Two gearmotors lie end to end across a robot's lower box. Their outer ends are bolted to the side walls; this part supports both cans. Datum: the box's middle, the floor's upper face and the motors' common axis.

- Motors: 60 mm in diameter, axis 39 mm above the floor and 126 mm behind the nose's inner face. Their cans run from 40 to 148 mm to each side. They slide in sideways along the axis.
- Each rests on a curved rubber pad, inside radius 29.5 mm and outside 38 mm, 5 mm thick, that must be backed on its outer side, 97 mm from the middle.
- Nose: M8 bolts 50 and 82 mm to each side, 81 mm above the floor.
- Cables pass 49 mm behind the axis.
- Load: 21 N a motor, 60 N on a jolt.
- 200 a year.

One folded U serves both motors. Its back lies against the nose under the four M8 bolts, and its two cheeks run rearward, their inner faces 97 mm from the middle, where the rubber pads are glued on.

The cheeks' lower edges stand on the floor. A jolt of 60 N therefore goes straight down, and the bolts only keep the part in place; the floor needs no holes. Each cheek has a half-round cradle of 32 mm radius, open at the top. It leaves 2 mm round the motor, so that only rubber touches it, also while it slides in. The cheeks end 44 mm behind the axis, clear of the cables.

The material is 3 mm 5052, cut by laser and bent to a 5 mm inside radius. It is tumbled and left bare, since it is hidden in a dry box.

The model, in build123d:

```python
"""Motor saddle.

x is the robot's left, y its rear, z up; the origin is on the ground under the motors' axis, in the box's middle, 86 mm below the upper face of the box's floor.
"""

from build123d import *

WHEEL_R = 125
SIDES = (1, -1)  # left, right
CLEAR = {3: 3.4, 4: 4.5, 5: 5.5, 6: 6.6, 8: 9}
SHEET = 2
WIDE_BEND = 5  # inside radius in 3 mm aluminium
FLOOR_Z = 84
INSIDE_Z = FLOOR_Z + SHEET
NOSE_Y = -128
NOSE_BOLT_Z = 167
SADDLE_BOLT_X = (50, 82)
BRACKET_BAND = (149, 185)  # the flange on the nose, from z to z
SADDLE_T, SADDLE_X, SADDLE_R = 3, 100, 32


def beside(path, by):
    """The path that runs so far to the left of this one."""
    points = [Vector(p) for p in path]
    lefts = [Vector(0, 0, 1).cross(b - a).normalized() for a, b in zip(points, points[1:])]
    return [p + (m + n) * (by / (1 + m.dot(n))) for p, m, n in zip(points, lefts[:1] + lefts, lefts + lefts[-1:])]


def bent(path, t, r=None):
    """Section of bent sheet, t thick to the left of the path, with inside radius r."""
    r, one, other = r or t, [Vector(p) for p in path], beside(path, t)
    lefts = [(b - a).cross(c - b).Z > 0 for a, b, c in zip(one, one[1:], one[2:])]
    with BuildSketch() as section:
        Polygon(*reversed(other), *one, align=None)
        for left, a, b in zip(lefts, one[1:], other[1:]):
            fillet(section.vertices().sort_by_distance(a)[0], r + t * left)
            fillet(section.vertices().sort_by_distance(b)[0], r + t * (not left))
    return section.sketch


front, (low, high), reach = NOSE_Y + SHEET, BRACKET_BAND, SADDLE_R + 12
with BuildPart() as saddle:
    extrude(Plane.XY.offset(INSIDE_Z) * bent([(-SADDLE_X, reach), (-SADDLE_X, front), (SADDLE_X, front), (SADDLE_X, reach)], SADDLE_T, WIDE_BEND), high - INSIDE_Z, dir=(0, 0, 1))
    with BuildSketch(Plane.YZ):
        Polygon((front, low), (front + 22, low), (-reach - 12, INSIDE_Z), (reach, INSIDE_Z), (reach, WHEEL_R), (-SADDLE_R, WHEEL_R), (-SADDLE_R, low), (front + 22, high), (front, high), align=None)
        with Locations((0, WHEEL_R)):
            Circle(SADDLE_R, mode=Mode.SUBTRACT)
    extrude(amount=SADDLE_X, both=True, mode=Mode.INTERSECT)
    with BuildSketch(Plane.XZ.offset(-front)):
        with Locations(*[(s * x, NOSE_BOLT_Z) for s in SIDES for x in SADDLE_BOLT_X]):
            Circle(CLEAR[8] / 2)
    extrude(amount=-SADDLE_T, mode=Mode.SUBTRACT)

result = saddle.part
```
